The feet of our walking robot measure how the weight is spread, with four load cells under each foot plate. The underside between them has open grooves with thin leads, and sunk screw heads. Cover these, but never carry weight: everything must go through the cells.

The foot plate reaches from 110 mm behind the ankle to 150 ahead and is 160 wide, with 16 mm corner radii. The cells are 26 mm across, at 130 ahead and 90 behind, 60 to either side. With their pads they hold the plate's underside 7 mm above the floor. Expect grit, mats and tile edges indoors. Two feet, so two a year.

The less this part hangs down, the less likely it is to touch the floor. A 1 mm rubber sheet leaves 6 mm of air, so the robot still stands on its pads over grit or a tile's edge.

The sheet has the foot plate's full outline and is glued to it, which closes the grooves and covers the screw heads. Four 27 mm holes leave 0.5 mm all round the cells. The rubber then can't lean on a cell and falsify its reading, and 6.5 mm of sheet remain between each hole and the nearest edge.

Rubber gives when it does catch on something, and it can be peeled off to reach the screws.

The holes lie evenly about the middle line, so left and right feet use the same piece. It is laser-cut from flat sheet without any tool.

The part in CadQuery (millimetres):

```python
"""Sole. Covers the leads and screws, 6 above the floor: on a mat, grit or a tile's edge too the robot stands on the pads, so all its weight goes through the load cells."""

import cadquery as cq

FOOT_W = 160
FOOT_TOE = 150
FOOT_HEEL = 110
FOOT_R = 16
SOLE_T = 1
CELL_D = 26
CELLS = [(x, y) for x in (130, -90) for y in (-60, 60)]


def foot_outline():
    return (
        cq.Sketch()
        .rect(FOOT_HEEL + FOOT_TOE, FOOT_W)
        .vertices()
        .fillet(FOOT_R)
        .moved(cq.Location(cq.Vector((FOOT_TOE - FOOT_HEEL) / 2, 0, 0)))
    )


sole = (
    cq.Workplane("XY")
    .placeSketch(foot_outline())
    .extrude(SOLE_T)
    .faces(">Z")
    .workplane(origin=(0, 0, SOLE_T))
    .pushPoints(CELLS)
    .hole(CELL_D + 1)
)

result = sole
```
